A thin steel cup drives a gearhead's output flange through its 17 mm boss, and this part spreads the pressure of the screws that hold it. Six M2.5 × 8 cap screws, with 4.5 mm heads, pass through it on a 12.5 mm circle and need 4 mm of thread in the flange, beyond the 2.5 mm boss. Right beside the boss begins a diaphragm only 0.2 mm thick that flexes all the time and must not be touched. The part also has to close an 8 mm bore against grease; this runs from the boss's inner face forward for 11.3 mm, to the floor of the output's pilot. Other parts turn 8.5 mm behind the boss. Two pins pressed into the boss must not creep out. 1,500 a year are wanted.

One turned piece does both jobs: a plate for the screws and a plug for the bore. It is C45, drilled and blackened.

The screws are 8 mm long; less 2.5 for the boss and 4 for thread, that leaves 1.5 mm for the plate. At 17 mm across it covers the whole boss and shuts the pins in. A 0.4 mm radius on the pressing edge keeps it off the diaphragm.

The plug is 7.94 mm, a sliding fit in the 8 mm bore, and 11.3 long, so its end lies level with the pilot's floor. A groove 6.4 mm across and 1.5 wide takes a 1 mm O-ring. The gap of 0.8 mm squeezes it by 20%.

The model, in build123d:

```python
"""Clamp plate. It clamps the cup's boss. Its plug, with an O-ring, closes the floor of the pilot bore.

z = 0 is the plug's front end, level with the pilot's floor, and +z runs back; the boss's inner face lies at z = 11.3.
"""

from build123d import *

CLEARANCE = {2: 2.2, 2.5: 2.7, 4: 4.5}
BREAK = 0.2  # broken edges
ORING_CORD = 1
OUTPUT_L = 12.8
PILOT_DEPTH = 2.5
PLUG_D = 8  # in flange and cup
BOSS_D = 17
BOSS_T = 2.5
BOSS_SUNK = 1.5
CUP_AT = OUTPUT_L - BOSS_SUNK
BOSS_CIRCLE, BOSS_SCREWS, BOSS_ANGLE = 12.5, 6, 30
BOSS_M = 2.5
PLATE_T, PLATE_EDGE_R, PLUG_PLAY = 1.5, 0.4, 0.06
PLUG_L = CUP_AT + BOSS_T - PILOT_DEPTH
PLUG_GROOVE_D = 6.4
PLUG_GROOVE_W = 1.5
PLUG_GROOVE_Z = 1.5


def near(vertices, *points):
    """The corners of a section that lie at these points."""
    return [vertices.sort_by_distance((*p, 0))[0] for p in points]


plug, back = (PLUG_D - PLUG_PLAY) / 2, PLUG_L + PLATE_T
with BuildPart() as plate:
    with BuildSketch(Plane.XZ) as section:
        Polygon((0, 0), (plug, 0), (plug, PLUG_L), (BOSS_D / 2, PLUG_L), (BOSS_D / 2, back), (0, back), align=None)
        chamfer(near(section.vertices(), (plug, 0), (BOSS_D / 2, back)), BREAK)
        fillet(near(section.vertices(), (BOSS_D / 2, PLUG_L)), PLATE_EDGE_R)  # spares the diaphragm
        with Locations((PLUG_GROOVE_D / 2, PLUG_GROOVE_Z)):
            Rectangle(ORING_CORD, PLUG_GROOVE_W, align=Align.MIN, mode=Mode.SUBTRACT)
    revolve(axis=Axis.Z)
    with PolarLocations(BOSS_CIRCLE / 2, BOSS_SCREWS, BOSS_ANGLE):
        Hole(CLEARANCE[BOSS_M] / 2)

result = plate.part
```
